- Outer wall of a small indoor robot's base: both sides and the front bumper. 500 a year.
- Datum: floor under the middle of the base; x forward, y left, z up, in mm.
- It stands on a floor plate whose top is at z = 103, 539 × 359, with front corners of radius 24.5. Eight M4 screws come up through the plate at x = -130, 0 and 130, y = ±168, and at x = 258, y = ±105.
- A folded cover, 357 wide, is welded between the sides: top at z = 350, rear at x = -270, nose at x = 270.
- A scanner looks out between z = 200 and 255, at the front and along the sides back to x = 35.
- A camera behind the bumper has 8 mm lenses at y = -26, -8 and 26, z = 133.
- The wall is lowered over bolt heads at x = 55 that reach out to y = ±164.
- The top edges carry 300 N. Disinfectant mist and knocks from trolleys.

The 300 N spread along two edges is nothing for sheet; knocks settle the gauge, so I take 1.5 mm DC01, powder coated. Sides and bumper are one laser-cut piece, which saves two welded seams at the corners that get hit.

The scanner's slot cuts each side into a fork. The lower arm ends in the bumper, which is rolled round at 25 mm outside to follow the floor plate, and the upper arm runs on to the nose. Both upper corners are rounded by 3 mm to match the cover's folds.

Flanges 20 mm wide turn in at the foot, 300 long on each side and two of 60 on the bumper, with holes for M4 clinch nuts over the eight screws. The side flanges are folded before the corners are rolled, and reliefs of 1.5 mm at the ends of every flange keep the bends from tearing. A notch in each side flange, open to y = 167, lets the bolt heads pass. The camera looks through an 80 × 26 window.

CAD program (CadQuery, mm):

```python
"""Shell wall. Both sides and the rounded bumper in one piece."""

import cadquery as cq

SHEET = 1.5
FLOOR_T = 3
CLINCH = {3: (4.2, 6.3, 1.5), 4: (5.4, 7.9, 2), 5: (6.4, 8.7, 2), 6: (8.7, 11, 4)}  # self-clinching nuts: hole, body, height
LENGTH, WIDTH = 540, 360
X_END, Y_SIDE = LENGTH / 2, WIDTH / 2
Z_FLOOR, Z_TOP = 100, 350
Z_SKIRT = Z_FLOOR + FLOOR_T
SLOT_Z = (200, 255)
SLOT_X = 35
BUMPER_R = 25
FRONT_WINDOW, FRONT_WINDOW_Z = (80, 26), 133
FLANGE_L, FLANGE_W = 300, 20
BUMPER_FLANGE_L, BUMPER_FLANGE_Y = 60, 105
SIDE_HOLE = (-18, 125)
PIVOT_X = 55


def both_sides(places):
    return [(x, side * y) for side in (1, -1) for x, y in places]


SHELL_SCREWS = both_sides([*[(x, Y_SIDE - 12) for x in (-130, 0, 130)], (X_END - 12, BUMPER_FLANGE_Y)])


def flange(plane, edge, length):
    """Bent sheet at the foot of a wall whose outer face is at edge."""
    return (
        cq.Workplane(plane)
        .moveTo(edge - FLANGE_W, Z_SKIRT)
        .lineTo(edge - 2 * SHEET, Z_SKIRT)
        .tangentArcPoint((edge, Z_SKIRT + 2 * SHEET), relative=False)
        .lineTo(edge, Z_SKIRT + 4)
        .lineTo(edge - SHEET, Z_SKIRT + 4)
        .lineTo(edge - SHEET, Z_SKIRT + 2 * SHEET)
        .tangentArcPoint((edge - 2 * SHEET, Z_SKIRT + SHEET), relative=False)
        .lineTo(edge - FLANGE_W, Z_SKIRT + SHEET)
        .close()
        .extrude(length / 2, both=True)
    )


def bumper_block(length, width, radius):
    """A block from the joint forwards, with its front corners rounded."""
    return (
        cq.Workplane("XY", origin=(joint, 0, Z_SKIRT))
        .box(length, width, SLOT_Z[0] - Z_SKIRT, centered=(False, True, False))
        .edges("|Z and >X")
        .fillet(radius)
    )


joint = X_END - 2 * BUMPER_R
corners = [(-X_END, Z_SKIRT), (joint, Z_SKIRT), (joint, SLOT_Z[0]), (SLOT_X, SLOT_Z[0]), (SLOT_X, SLOT_Z[1]), (X_END, SLOT_Z[1]), (X_END, Z_TOP), (-X_END, Z_TOP)]

side = (
    cq.Workplane("XZ", origin=(0, Y_SIDE, 0))
    .polyline(corners)
    .close()
    .extrude(SHEET)
    .edges("|Y and >Z")
    .fillet(2 * SHEET)
)

# bend reliefs
side = side.cut(
    cq.Workplane("XY", origin=(0, 0, Z_SKIRT - 1))
    .box(FLANGE_L + 2 * SHEET, 2 * WIDTH, 5, centered=(True, True, False))
)
side = side.union(flange("YZ", Y_SIDE, FLANGE_L))

# passes the bolt heads as the wall is lowered
bolt_pass = (
    cq.Workplane("XY", origin=(PIVOT_X, Y_SIDE - FLANGE_W, Z_SKIRT))
    .box(22, 14, 20)
    .edges("|Z")
    .fillet(3)
)
side_hole = cq.Workplane("XZ").moveTo(*SIDE_HOLE).circle(3 / 2).extrude(WIDTH, both=True)
side = side.cut(bolt_pass).cut(side_hole)

bumper = bumper_block(2 * BUMPER_R, WIDTH, BUMPER_R).cut(
    bumper_block(2 * BUMPER_R - SHEET, WIDTH - 2 * SHEET, BUMPER_R - SHEET)
)
window = (
    cq.Workplane("YZ", origin=(joint, 0, FRONT_WINDOW_Z))
    .rect(*FRONT_WINDOW)
    .extrude(2 * BUMPER_R)
    .edges("|X")
    .fillet(3)
)
reliefs = (
    cq.Workplane("XY", origin=(joint, 0, Z_SKIRT - 1))
    .pushPoints([(0, -BUMPER_FLANGE_Y), (0, BUMPER_FLANGE_Y)])
    .box(2 * BUMPER_R, BUMPER_FLANGE_L + 2 * SHEET, 5, centered=(False, True, False))
)
bumper = bumper.cut(window).cut(reliefs)
for y in (-BUMPER_FLANGE_Y, BUMPER_FLANGE_Y):
    bumper = bumper.union(flange("XZ", X_END, BUMPER_FLANGE_L).translate((0, y, 0)))

screw_holes = (
    cq.Workplane("XY", origin=(0, 0, Z_SKIRT))
    .pushPoints(SHELL_SCREWS)
    .circle(CLINCH[4][0] / 2)
    .extrude(SHEET)
)

result = side.union(side.mirror("XZ")).union(bumper).cut(screw_holes)
```
